An air actuator lies along the back of a digit on a rehabilitation glove. It curls the digit by lengthening and straightens it by shortening. Distances in mm run along its axis from the first holder's middle.

- First holder: closed eye, 12 bore, opening to about 13 at its faces, −2.8 and +2.8.
- Air connector: flange face at −4.3, shank 9.8, barb 10.4 at +1.
- Five clips at 17, 34, 51, 68 and 85: seats 12 across and 5.6 long, with an 8.4 side mouth.
- Tip holder: wall from 99.2 to 101, with a 7.1 seat and a 6 side mouth; behind it, room 12 across and 5 deep.
- End stopper: shank 3.6, barb 4.2.
- Cloth: 13 below the axis.
- Pressure −60 to +120 kPa; at least 11.5 N of push at 100 kPa, unstretched.
- Each bay between holders lengthens by up to 16.
- 100,000 strokes; 80,000 pieces a year.

Each bay must grow by 16 mm, almost its own pitch, so it needs folds that unroll rather than a wall that stretches. Four folds a bay share that as 4 mm each. They are 18 mm across with a 0.7 mm wall, and their mean area of 149 mm² gives 14.9 N at 100 kPa.

The material is high-tear silicone of Shore 80 A, compression moulded in one piece. A solid steel core, held at both ends, forms the inside. The folds open to 16.6 mm behind 9.2 mm necks, too deep for a core that collapses, so the bellows is blown off it with air, mouth last: the necks stretch by 80%, and the silicone breaks at 300%. Crests and troughs are rounded to 0.67 mm in mid-wall to spread the strain; their life still has to be proved by cycling.

The necks are 12 mm across with a 1.4 mm wall, twice the folds', so they stay round in the clips. In the eye the connector squeezes that wall to 1.1 mm and seals it. A 15 mm bead behind the eye stops the mouth from pulling through.

At the far end a 7 mm stem snaps into the tip holder, and an 11 mm knob pulls on it under suction. The stem's 3 mm bore grips the stopper.

CAD program (build123d, mm):

```python
"""Bellows."""

import math
from collections import namedtuple
from build123d import *

X = Vector(1, 0, 0)
Digit = namedtuple("Digit", "name x y z splay skew roll anchor curl mouth length width waist depth groups lean")
MIDDLE = Digit("Middle", -4.5, 81, 0, 0, 0, 0, -12, 43.5, 37.5, 103, 24.5, 23.5, 21, 6, 0)
FOLD_D, FOLDS, PITCH = 18, 4, 17
BELLOWS_BORE, BELLOWS_WALL, FOLD_R, BLEND = 9.2, 0.7, 0.67, 0.5  # every crest and trough is rounded, in the middle of the wall; BLEND rounds the other corners
NECK_D, NECK_L, BEAD_D, BEAD_L = 12, 6, 15, 1.5  # necks of twice the folds' wall, and a bead round the mouth
STEM_D, STEM_BORE, KNOB_D, KNOB_L = 7, 3, 11, 3  # the far end
CLIP_L = 5.6
CLIP_PLAY = 0.1
TIP_WALL = 1.8
BEAD_AT = -CLIP_L / 2  # the bead lies on the first holder's back
MOUTH_AT = BEAD_AT - BEAD_L  # a bellows' open end, along y from the first holder's middle
TIP_BACK = -CLIP_L / 2  # where the tip holder's wall begins, from groups * PITCH
KNOB_AT = TIP_BACK + TIP_WALL + CLIP_PLAY
KNOB_END = KNOB_AT + KNOB_L
CREST_R, TROUGH_R = (FOLD_D - BELLOWS_WALL) / 2, (BELLOWS_BORE + BELLOWS_WALL) / 2  # to the middle of the wall


def fold_bends(group, face):
    """The roundings of one group on the wall's outer (1) or inner (-1) face: r and y of the centre, and the radius, negative in a trough."""
    step = (PITCH - NECK_L) / FOLDS / 2
    return [((TROUGH_R, CREST_R)[k % 2] - side * FOLD_R, group * PITCH + NECK_L / 2 + k * step, side * FOLD_R + face * BELLOWS_WALL / 2) for k in range(2 * FOLDS + 1) for side in [(-1, 1)[k % 2]]]


def blend(d, y, side):
    """A corner's rounding that touches the diameter d: 1 a shoulder, -1 a root."""
    return d / 2 - side * BLEND, y, side * BLEND


def folded(bends, start, end):
    """A body of revolution from start to end along y, with straight flanks between its roundings."""
    bends = [(Vector(r, y), radius) for r, y, radius in bends]
    flanks = [(b - a).normalized().rotate(Axis.Z, -math.degrees(math.acos((ra - rb) / (b - a).length))) for (a, ra), (b, rb) in zip(bends, bends[1:])]
    with BuildPart() as part:
        with BuildSketch():
            with BuildLine():
                at = Line((0, start), (bends[0][0].X + bends[0][1], start)) @ 1
                for (centre, radius), before, after in zip(bends, [X, *flanks], [*flanks, X]):
                    Line(at, centre + before * radius)
                    at = ThreePointArc(*(centre + way * radius for way in (before, (before + after).normalized(), after))) @ 1
                Polyline(at, (at.X, end), (0, end), (0, start))
            make_face()
        revolve(axis=Axis.Y)
    return part.part


def bellows_body(groups):
    """The outside: bead, thick necks with the folds between them, stem and knob."""
    tip, shoulder = groups * PITCH, NECK_L / 2 - 2 * BLEND
    bends = [blend(BEAD_D, BEAD_AT - BLEND, 1), blend(NECK_D, BEAD_AT + BLEND, -1)]
    for group in range(groups):
        bends += [blend(NECK_D, group * PITCH + shoulder, 1), *fold_bends(group, 1), blend(NECK_D, (group + 1) * PITCH - shoulder, 1)]
    stem = [blend(STEM_D, tip + TIP_BACK + CLIP_PLAY, -1), blend(STEM_D, tip + KNOB_AT - BLEND / 2, -1), blend(KNOB_D, tip + KNOB_AT + 1.5 * BLEND, 1)]
    return folded(bends[:-2] + stem, MOUTH_AT, tip + KNOB_END)


def bellows_room(groups, past=1):
    """The inside, run on past both ends. The last flank thickens toward the stem."""
    tip, bends = groups * PITCH, [bend for group in range(groups) for bend in fold_bends(group, -1)]
    return folded([*bends[:-1], blend(STEM_BORE, tip - NECK_L / 2 - BLEND, -1)], MOUTH_AT - past, tip + KNOB_END + past)


groups = MIDDLE.groups

with BuildPart() as part:
    add(bellows_body(groups))
    add(bellows_room(groups), mode=Mode.SUBTRACT)

result = part.part
```
